This is the rear half of the cover round a robot's base. It comes off whenever the battery is changed. Datum: floor and robot centre; y forward, x right.

- Base plate: top at 28. The robot's outline, which the plate's sides follow, is 520 × 690 with R130 corners and ends bowed to R900.
- A matching front half meets it at y = 0.
- The top cover's soft rim rests on it 216 up, 10 to 15 inside the outline.
- Threaded blocks on the plate take M4 screws from outside, 44 up: at y −45 on both sides, and at x ±114 on the tail.
- Notched 22.5 mm switch holes: tail, x 0 at 155 up and x 124 at 182; right side, y −152 at 178 and 130, y −191 at 178.
- A safety edge is glued on the tail, 51 to 61 up; its 3 mm lead enters at x 98.

It gets knocks and wet wiping. 200 a year.

A bowed shell of this size at 200 a year suits vacuum forming: one cheap mould and 6 mm ABS sheet, which takes knocks and wiping. Forming thins the sheet: 0.34 m² of it stretches to a tub of 0.72 m², which leaves about 2.8 mm on average for the 3 mm wall drawn. A 3 mm sheet would leave only 1.4 mm. An injection mould would cost many times more. Folded steel would dent, and couldn't make the rounded corners easily.

Forming asks for taper, so the walls lean in by 1 degree. Front and rear are drawn as one tub and parted at the middle with a 1 mm seam, so the halves match in shape.

The top edge is rounded to R10 and turns inward as a ledge, routed out to 22 mm inside the outline. The cover's rim lies on it, and the ledge stiffens the long wall. The lower edge lies 29 mm up.

Four 5.5 mm holes take the M4 screws with room for the spread of a formed part. All screws enter from outside, so the skirt draws straight off. The five switch holes and the lead's 5 mm hole are drilled in a jig.

The model, in build123d:

```python
"""Rear skirt."""

import math
from functools import cache
from build123d import *

CLEAR = {3: 3.4, 4: 4.5, 5: 5.5, 6: 6.6, 8: 9}  # ISO 273 medium
SUNK_HEAD = 2.24  # ISO 10642 head, in diameters
SWITCH_HOLE, SWITCH_NOTCH = 22.5, 3.2  # IEC 60947-5-1, 22 mm series, with the notch against turning
BASE_W, BASE_L, CORNER_R, BOW_R = 520, 690, 130, 900
BASE_PLAN = (BASE_W, BASE_L, CORNER_R, BOW_R)
GROUND_GAP, PLATE_T = 20, 8
PLATE_TOP = GROUND_GAP + PLATE_T
SHELL_T = 3
DRAFT = 1  # of the skirts
LEAN = math.tan(math.radians(DRAFT))
SKIRT_TOP, SKIRT_EDGE_R, SKIRT_LEDGE = 216, 10, 22
SEAM, SHELL_GAP = 1, 1  # between the skirt halves, and under the trimmed edge of a shell
BUMPER_Z = 51
BUMPER_H = 10
MAIN_SWITCH_AT, BASE_STOP_AT = (0, 155), (124, 182)  # x, z on the tail
RESET_AT, KEY_SWITCH_AT, CORD_SOCKET_AT = (-191, 178), (-152, 178), (-152, 130)  # y, z on the right side
BUMPER_LEAD_X, BUMPER_LEAD_D = 98, 5
BLOCK_SIDE_Y = 45
BLOCK_NOSE_X = 114
SKIRT_SCREW_Z = 44
HANGING = (Align.CENTER, Align.CENTER, Align.MAX)


def on_bow(end, x, z, inset=0):
    """The skirt's face at the nose (end 1) or tail (-1): z points outward, y upward."""
    turn, radius = math.asin(x / BOW_R), BOW_R - inset - (z - PLATE_TOP) * LEAN
    origin = (radius * math.sin(turn), end * (BASE_L / 2 - BOW_R + radius * math.cos(turn)), z)
    return Plane(origin, x_dir=(-end * math.cos(turn), math.sin(turn), 0), z_dir=(math.sin(turn), end * math.cos(turn), LEAN))


def on_side(side, y, z, inset=0):
    """The skirt's face on the right (side 1) or left (-1)."""
    return Plane((side * (BASE_W / 2 - inset - (z - PLATE_TOP) * LEAN), y, z), x_dir=(0, side, 0), z_dir=(side, 0, LEAN))


def skirt_fixings(end, z=SKIRT_SCREW_Z, inset=0):
    """The skirt's face at the four screws of one half: two in its sides, then two in its end."""
    return [*(on_side(s, end * BLOCK_SIDE_Y, z, inset) for s in (-1, 1)), *(on_bow(end, s * BLOCK_NOSE_X, z, inset) for s in (-1, 1))]


def plan(inset=0, z=0, sizes=BASE_PLAN):
    """Straight sides, round corners and bowed ends."""
    half_w, half_l, corner, bow = sizes[0] / 2 - inset, sizes[1] / 2 - inset, sizes[2] - inset, sizes[3] - inset
    x, rise = half_w - corner, math.sqrt((bow - corner) ** 2 - (half_w - corner) ** 2)
    y, grow = half_l - bow + rise, bow / (bow - corner)
    meet_x, meet_y = x * grow, half_l - bow + rise * grow
    with BuildSketch(Plane.XY.offset(z)) as outline:
        with BuildLine():
            for s in (1, -1):
                Line((s * half_w, -s * y), (s * half_w, s * y))
                RadiusArc((s * half_w, s * y), (s * meet_x, s * meet_y), -corner)
                RadiusArc((s * meet_x, s * meet_y), (-s * meet_x, s * meet_y), -bow)
                RadiusArc((-s * meet_x, s * meet_y), (-s * half_w, s * y), -corner)
        make_face()
    return outline.sketch


def holes(places, d, depth=None, plane=Plane.XY, sunk=None):
    """Holes into the face on the plane. With a depth they have a flat floor; sunk names the countersunk screw."""
    with Locations(*[plane.location * Pos(p) for p in places]):
        if sunk:
            CounterSinkHole(d / 2, SUNK_HEAD * sunk / 2, depth, counter_sink_angle=90)
        else:
            Cylinder(d / 2, depth or 1000, align=HANGING, mode=Mode.SUBTRACT)


NOTCH_AT = (0, SWITCH_HOLE / 2)


def switch_hole(face, depth):
    holes([NOTCH_AT], SWITCH_NOTCH, depth, face)
    holes([(0, 0)], SWITCH_HOLE, depth, face)


def top(z):
    return Plane.XY.offset(z)


def drafted(outline, height, draft, edge_r):
    """A solid that tapers up from the outline and has a round top edge."""
    with BuildPart() as part:
        extrude(outline, height, taper=draft)
        fillet(part.edges().group_by(Axis.Z)[-1], edge_r)
    return part.part


@cache
def skirt_body(wall=0):
    return drafted(plan(wall, PLATE_TOP), SKIRT_TOP - PLATE_TOP - wall, DRAFT, SKIRT_EDGE_R - wall)


def skirt_half(end):
    with BuildPart() as part:
        add(skirt_body())
        add(skirt_body(SHELL_T), mode=Mode.SUBTRACT)
        extrude(plan(SKIRT_LEDGE), SKIRT_TOP + 1, mode=Mode.SUBTRACT)
        split(bisect_by=Plane((0, end * SEAM / 2, 0), z_dir=(0, end, 0)))
        split(bisect_by=top(PLATE_TOP + SHELL_GAP))
        holes([(0, 0)], BUMPER_LEAD_D, 10, on_bow(end, BUMPER_LEAD_X, BUMPER_Z + BUMPER_H / 2).offset(2))
        for face in skirt_fixings(end):
            holes([(0, 0)], CLEAR[5], 10, face.offset(2))  # for white-headed M4 screws
    return part.part


SWITCH_FACES = [on_bow(-1, *MAIN_SWITCH_AT), on_bow(-1, *BASE_STOP_AT), *(on_side(1, *place) for place in (KEY_SWITCH_AT, RESET_AT, CORD_SOCKET_AT))]

with BuildPart() as part:
    add(skirt_half(-1))
    for face in SWITCH_FACES:
        switch_hole(face.offset(2), 10)

result = part.part
```
